Two suction boxes, a camera and a lamp share one mounting at the front of a carton gripper. Positions are x, y in mm from the tool axis. The boxes measure 204 × 108, are centred at y −66 and 134, and have M4 threads at x 0 and ±95, 47 above and below their centres. Their open backs, 176 × 80, need a seal face, an M24 × 1.5 hose fitting with 9 mm of thread (70, −90 and −70, 158) and an M10 × 1 sensor (−55, −50 and 55, 115). The camera, 130 × 26, looks through at y 20, with M4 screws at x ±73. A lamp board sits behind at y 58, with M3 screws at ±70, ±14 from its middle. A tray, 206 wide inside, holds the part by M4 screws at y −100 and 15. A 14.5 kg carton hangs 178 ahead, under up to 1.7 g. Output is 400 a year.

One flat plate keeps both suction boxes in the same plane, which they need to seal on one carton. It is 10 mm aluminium 6061: that holds the hose fitting's 9 mm of thread without letting it stand into the box, and takes M4 threads in the edges.

The plate is 206 × 311 mm, as wide as the tray and just tall enough for both boxes. The 92 mm between the boxes holds a 131 × 27 mm window for the camera, 0.5 mm larger all round, and a 120 × 12 mm slot for the light.

The load gives 14.5 × 9.81 × 1.7 × 0.178 = 43 N m. The tray's screw rows are 115 mm apart, so each of the four M4 screws takes about 190 N from it.

Outline and windows are cut by laser, the edges are broken on both sides, and all holes are drilled and tapped in a jig.

The model, in FreeCAD:

```python
"""Front plate."""

import math
import FreeCAD as App
import Part
from FreeCAD import Vector

PITCH = {3: 0.5, 4: 0.7, 5: 0.8, 6: 1, 8: 1.25, 10: 1.5, 12: 1.75, 16: 2}
CLEAR = {3: 3.4, 4: 4.5, 5: 5.5, 6: 6.6, 8: 9, 10: 11, 12: 13.5, 16: 18}


def corners(w, h, x=0, y=0):
    return [(x + i * w / 2, y + j * h / 2) for i, j in ((1, 1), (-1, 1), (-1, -1), (1, -1))]


def rounded_box(x0, x1, y0, y1, r, height):
    """A block on the XY plane with rounded upright edges."""
    box = Part.makeBox(x1 - x0, y1 - y0, height, Vector(x0, y0, 0))
    upright = [e for e in box.Edges if e.BoundBox.ZLength > height / 2]
    return box.makeFillet(r, upright)


def through(points, d, thickness):
    """Like holes through the plate."""
    return [Part.makeCylinder(d / 2, thickness + 0.2, Vector(x, y, -0.1)) for x, y in points]


def tapped(origin, inward, d, depth):
    """A blind tapped hole from a point on a face, with its drilled hole below the thread."""
    point = 140  # of the drill
    pilot = d - PITCH[d]
    deep = depth + 3 * PITCH[d]
    thread = Part.makeCylinder(d / 2, depth + 0.1, origin - inward * 0.1, inward)
    drilled = Part.makeCylinder(pilot / 2, deep, origin, inward)
    tip = Part.makeCone(pilot / 2, 0, pilot / 2 / math.tan(math.radians(point / 2)), origin + inward * deep, inward)
    return thread.fuse([drilled, tip])


PLUG_THREAD = 10


def centred(w, h, r, x, y, height):
    return rounded_box(x - w / 2, x + w / 2, y - h / 2, y + h / 2, r, height)


def shifted(points, *spots):
    return [(x + u, y + v) for u, v in spots for x, y in points]


GRIPPER_HALF = 103
GRIPPER_LOW = -123
FRONT_HIGH = 188
GRIPPER_PLATE_T = 10
TRAY_SCREW_YS = (-100, 15)
MANIFOLD_SPOTS = [(0, -66), (0, 134)]
MANIFOLD_POINTS = [(x, y) for x in (-95, 0, 95) for y in (-47, 47)]
HOSE_PORTS, SENSOR_PORTS = [(70, -90), (-70, 158)], [(-55, -50), (55, 115)]
BARB_THREAD = 24
CAMERA_Y = 20
CAMERA_SIZE = (130, 26)
CAMERA_POINTS = [(-73, 0), (73, 0)]
LAMP_Y = 58
LAMP_SLOT = (120, 12)
LAMP_POINTS = corners(140, 28)
EDGE_THREADS = [tapped(Vector(side * GRIPPER_HALF, y, GRIPPER_PLATE_T / 2), Vector(-side, 0, 0), 4, 10)
                for side in (1, -1) for y in TRAY_SCREW_YS]
FRONT_PLATE = rounded_box(-GRIPPER_HALF, GRIPPER_HALF, GRIPPER_LOW, FRONT_HIGH, 4, GRIPPER_PLATE_T)
FRONT_PLATE_WINDOWS = [
    centred(CAMERA_SIZE[0] + 2 * 0.5, CAMERA_SIZE[1] + 2 * 0.5, 6 + 0.5, 0, CAMERA_Y, GRIPPER_PLATE_T),
    centred(*LAMP_SLOT, 5, 0, LAMP_Y, GRIPPER_PLATE_T),
]
FRONT_PLATE_HOLES = [
    *through(shifted(MANIFOLD_POINTS, *MANIFOLD_SPOTS), CLEAR[4], GRIPPER_PLATE_T),
    *through(shifted(CAMERA_POINTS, (0, CAMERA_Y)), 4, GRIPPER_PLATE_T),
    *through(shifted(LAMP_POINTS, (0, LAMP_Y)), 3, GRIPPER_PLATE_T),
    *through(HOSE_PORTS, BARB_THREAD, GRIPPER_PLATE_T),
    *through(SENSOR_PORTS, PLUG_THREAD, GRIPPER_PLATE_T),
]

result = FRONT_PLATE.cut(FRONT_PLATE_WINDOWS + FRONT_PLATE_HOLES + EDGE_THREADS)
Part.show(result)
```
